This half of a toy unicorn's short, lobed tail closes against a left half and locks the pair to the animal's back, where a child may push the tail sideways with 50 N. From the centre of the round root on the back, 30 mm across, two arches stand in the middle plane, 4.8 mm thick at the top, 5.1 mm at the foot and together 20 mm long, with 5.7 mm windows centred 8 mm up and 4.8 mm before and behind the centre. The left half has the outline of four circles (radius 17.5, 14, 10.5 and 7.5 mm; 0, 17, 29 and 37 mm back; 9, 15, 7 and -2 mm up), a lip 1.15 mm thick and 1.5 mm high, a floor just above the root that ends 2.7 mm from the seam, and sockets for 5.4 mm posts, with 2.6 mm screws, that start 2.7 mm from the seam at both windows and at 29 mm back, 7 mm up; plan for 150,000 a year.

The back offers only two arches to hold on to, so the tail's own posts do the holding. Two of them pass under the arches and end 1 mm deep in the left half's sockets. Once the screws are in, the arches or the posts would have to break before the tail comes off. A third post closes the halves near the tip.

I mould it in ABS from four half balls that follow the left half's outline. They release straight from the mould at the seam. The wall is 2.5 mm, with a step 1.6 mm deep inside it for the lip, which leaves 1.2 mm of skin outside.

Round posts alone would let a sideways push twist the tail. A floor, 1.6 mm thick, therefore ends about 0.17 mm beside the arches' feet and bears on them over their 20 mm. The left half's floor bears on the other side, at the arches' front end, 10 mm before the centre. A push of 50 N at the tip, 44 mm out, therefore puts about 50 x (44 + 10)/20 = 135 N on this floor's edge at their rear end, which is to be tested.

The part in CadQuery (millimetres):

```python
"""Right tail."""

import math
import cadquery as cq

WALL = 2.5
RIB_DRAFT = 0.6
BOSS_D = 5.4
PILOT_D = 2.1
SOCKET = 1.0
LIP_H, LIP_PLAY = 1.5, 0.1  # the stepped lap inside each seam
POST_MEET = 2.7
LOOP_HIGH = 8
TAIL_ROOT_R = 15
TAIL_POST = 4.8
TAIL = [(0, 9, 17.5), (17, 15, 14), (29, 7, 10.5), (37, -2, 7.5)]  # back, up, radius of each lock
TAIL_POSTS = [(-TAIL_POST, LOOP_HIGH), (TAIL_POST, LOOP_HIGH), TAIL[2][:2]]


def tan(degrees):
    return math.tan(math.radians(degrees))


def turned(*points):
    """A profile (radius, z), turned about z."""
    return cq.Workplane("XZ").polyline(points).close().revolve(360, (0, 0), (0, 1))


def peg(d, root, tip, at=(0, 0), draft=RIB_DRAFT):
    """A drafted boss or core pin along z, d across at its tip."""
    root_r = d / 2 + abs(tip - root) * tan(draft)
    return turned((0, root), (root_r, root), (d / 2, tip), (0, tip)).translate((*at, 0))


def pilot(mouth, floor, at=(0, 0), d=PILOT_D):
    """A drafted hole, d across 3 mm in; in the usual one a screw forms its thread."""
    way = math.copysign(0.3, floor - mouth)

    def r(z):
        return d / 2 + (3 - abs(z - mouth)) * tan(RIB_DRAFT)

    return turned(
        (0, mouth - way),
        (r(mouth) + 0.3, mouth - way),
        (r(mouth) + 0.3, mouth),
        (r(mouth + way), mouth + way),
        (r(floor), floor),
        (0, floor),
    ).translate((*at, 0))


def half_ball(radius, at=(0, 0), foot=0.0):
    """The lower half of a ball, or of the room in one, which reaches foot past the seam."""
    ball = cq.Workplane("XY").sphere(radius, angle1=-90, angle2=math.degrees(math.asin(foot / radius)))
    return ball.rotate((0, 0, 0), (0, 0, 1), 100).translate((*at, 0))


def locks(balls, wall=0.0):
    """A row of half balls (x, y, radius) that run into each other; with wall, the room in them."""
    row = cq.Workplane("XY")
    for x, y, r in balls:
        row = row.union(half_ball(r - wall, (x, y), 0.5 if wall else 0.0))
    return row


def locks_plan(balls, inset, z0, z1):
    """The seam's outline at an inset, as a plate from z0 to z1."""
    row = cq.Workplane("XY")
    for x, y, r in balls:
        row = row.union(cq.Workplane("XY", origin=(x, y, z0)).circle(r - inset).extrude(z1 - z0))
    return row


tip = POST_MEET + SOCKET
posts = cq.Workplane("XY")
for at in TAIL_POSTS:
    posts = posts.union(peg(BOSS_D, -20, tip, at))

# lies against the loops, so that the tail can't twist
floor_high = 20 - POST_MEET
grow = floor_high * tan(RIB_DRAFT)
floor = (
    cq.Workplane("XY", origin=(0, (0.25 + 1.85) / 2, -20))
    .rect(2 * TAIL_ROOT_R + 2 * grow, 1.85 - 0.25 + 2 * grow)
    .extrude(floor_high, taper=RIB_DRAFT)
)

# the skin less its room, with the ribs and bosses that stand in the room
half = locks(TAIL).cut(locks(TAIL, WALL).cut(posts).cut(floor))

# the posts reach beyond the seam
past = cq.Workplane("XY").box(500, 500, 10, centered=(True, True, False))
half = half.union(posts.intersect(past))

# the open root
half = half.cut(cq.Workplane("XZ").circle(TAIL_ROOT_R + 1.5).extrude(12))

for at, deep in zip(TAIL_POSTS, (13.6, 13.6, 7.4)):
    half = half.cut(pilot(tip, -deep, at))

# the step in this half's wall that takes the left half's lip
step = -LIP_H - LIP_PLAY
rebate = locks_plan(TAIL, (WALL - LIP_PLAY) / 2, step, 1).cut(locks_plan(TAIL, WALL + 0.45, step, 1))

result = half.cut(rebate)
```
